- Job: draw a gimbal up against a drone's mounting post and hold it there, tightened by hand.
- Datum: top of the post's flange, z up.
- Post: the flange is 65 mm across and 4 mm thick. The ring comes on from above, over a neck 37 mm across.
- Gimbal: its face meets the flange at z = -4. Below that it has an M68 × 1.5 outside thread, 10 mm long, then a shoulder at z = -18 with screw heads 1.5 mm high.
- A dowel on the gimbal stands 13 mm above its face and must find its hole before the thread can start. It is 3 mm across, 28 mm off the axis, and ends up through the flange at z = 9.
- Load: 8 kg hung 300 mm below, at 1 g in any direction.
- It must not shake loose at 43 Hz. A small key may be used.
- Outdoors. Yearly need: 60.

The dowel limits the length. The ring hangs on the flange before the gimbal arrives, and its lower edge is at z = -15, 11 mm below the parting face. The 13 mm dowel therefore enters 2 mm before the threads meet. That edge also clears the screw heads by 1.5 mm.

A lip 3 mm thick with a 60 mm bore bears on the flange and clears the dowel by 0.5 mm. Below it a relief of 68.6 mm clears the flange and gives the threading tool its run-out. About 9 mm of thread engages, far more than 8 kg needs.

The ring is turned from thick 6061 tube, which wastes less than bar. It is 76 mm outside, so 4 mm of wall stands over the thread. An M3 set screw through the wall presses on the flange's edge and keeps vibration from turning the ring.

The part in CadQuery (millimetres):

```python
"""Release ring. Its lip, at z = 0, bears on the post's flange and draws the gimbal up; a set screw on the flange's edge keeps it from shaking loose."""

import cadquery as cq

POST_FLANGE_T = 4
RELEASE_THREAD = 68
RING_D, RING_H, RING_LIP, RING_BORE, RING_SCREW = 76, 18, 3, 60, (3, 5)

low, relief = RING_LIP - RING_H, RELEASE_THREAD + 0.6
corners = [
    (RING_BORE, RING_LIP), (RING_D, RING_LIP), (RING_D, low), (RELEASE_THREAD, low), (RELEASE_THREAD, -4),
    (relief, -4), (relief, 0), (RING_BORE, 0),
]
ring = (
    cq.Workplane("XZ")
    .polyline([(d / 2, z) for d, z in corners])
    .close()
    .revolve(360, (0, 0, 0), (0, 1, 0))
    .edges(cq.selectors.RadiusNthSelector(-1))
    .chamfer(1)
)

screw_d, screw_depth = RING_SCREW
screw = (
    cq.Workplane("YZ", origin=(RING_D / 2, 0, -POST_FLANGE_T / 2))
    .circle(screw_d / 2)
    .extrude(-screw_depth)
)

result = ring.cut(screw)
```
